The hand end of a lever that tightens straps on a pipe-mounted carrier. The technician wears gloves, often wet, and pulls the lever up or pushes it down through 90°.

- It goes on a round steel stem, 16 mm in diameter and knurled, with 50 mm of its length available.
- It must stay on without a screw or pin.
- Hand force is up to 150 N in use. Allow 250 N sideways for a careless pull.
- The hand must not slip off the end.
- There is no neighbour near enough to limit its outside.
- Exposed to rain, mud and sun.
- 100 a year.

Gloves and wet hands decide the outline: a shaft that widens from 22 mm at the foot to about 26 mm, then a 39 mm knob that stops the hand from slipping off. At 110 mm long it takes a gloved palm. The knob has an R13 round and a small flat top, so the hand can also push on its end.

It is turned from black acetal. At 100 a year a mould would not pay, and acetal cuts cleanly and takes up little water.

The bore is 15.9 mm for the 16 mm stem, so the grip is pressed on and the knurl bites into it. It is 50 mm deep and uses all of the stem on offer. The thinnest wall is at the foot, 3 mm, and the shaft thickens from there. Above the bore the grip is solid.

CAD program (FreeCAD, mm):

```python
"""Grip."""

from math import asin, atan2, cos, degrees, radians, sin, sqrt

import FreeCAD as App
import Part
from FreeCAD import Vector

GRIP_L, GRIP_FOOT_D, GRIP_NECK_D, KNOB_D, KNOB_R, GRIP_BORE, GRIP_DEPTH = 110, 22, 26, 39, 13, 15.9, 50


def polar(length, angle):
    return Vector(length * cos(radians(angle)), 0, length * sin(radians(angle)))


def straights(turns):
    """A band runs round circles (centre, radius), turning left where the radius is positive: start and end of each straight."""
    runs = []
    for (a, ra), (b, rb) in zip(turns, turns[1:]):
        heading = degrees(atan2((b - a).z, (b - a).x) - asin((rb - ra) / (b - a).Length))
        runs.append((a + polar(-ra, heading + 90), b + polar(-rb, heading + 90)))
    return runs


def grip_profile():
    """Foot, taper, knob and flat top, as radius and height."""
    knob_x, knob_y = KNOB_D / 2 - KNOB_R, GRIP_L - KNOB_R
    neck_x = GRIP_NECK_D / 2 + 4
    neck_y = knob_y - sqrt((KNOB_R + 4.1) ** 2 - (neck_x - knob_x) ** 2)
    return [
        (Vector(GRIP_FOOT_D / 2, 0, 0), 0),
        (Vector(neck_x, 0, neck_y), -4),
        (Vector(knob_x, 0, knob_y), KNOB_R),
        (Vector(0, 0, GRIP_L), 0),
    ]


def arc(turn, start, end):
    """The shorter arc round a circle (centre, radius)."""
    centre, radius = turn
    middle = centre + ((start + end) * 0.5 - centre).normalize() * abs(radius)
    return Part.Arc(start, middle, end).toShape()


foot, neck, knob, top = grip_profile()
(_, neck_start), (neck_end, knob_start), (knob_end, _) = straights([foot, neck, knob, top])

profile = Part.Wire([
    Part.makeLine(Vector(0, 0, 0), foot[0]),
    Part.makeLine(foot[0], neck_start),
    arc(neck, neck_start, neck_end),
    Part.makeLine(neck_end, knob_start),
    arc(knob, knob_start, knob_end),
    Part.makeLine(knob_end, top[0]),
    Part.makeLine(top[0], Vector(0, 0, 0)),
])
grip = Part.Face(profile).revolve(Vector(0, 0, 0), Vector(0, 0, 1), 360)
grip = grip.cut(Part.makeCylinder(GRIP_BORE / 2, GRIP_DEPTH))

result = grip
Part.show(result)
```
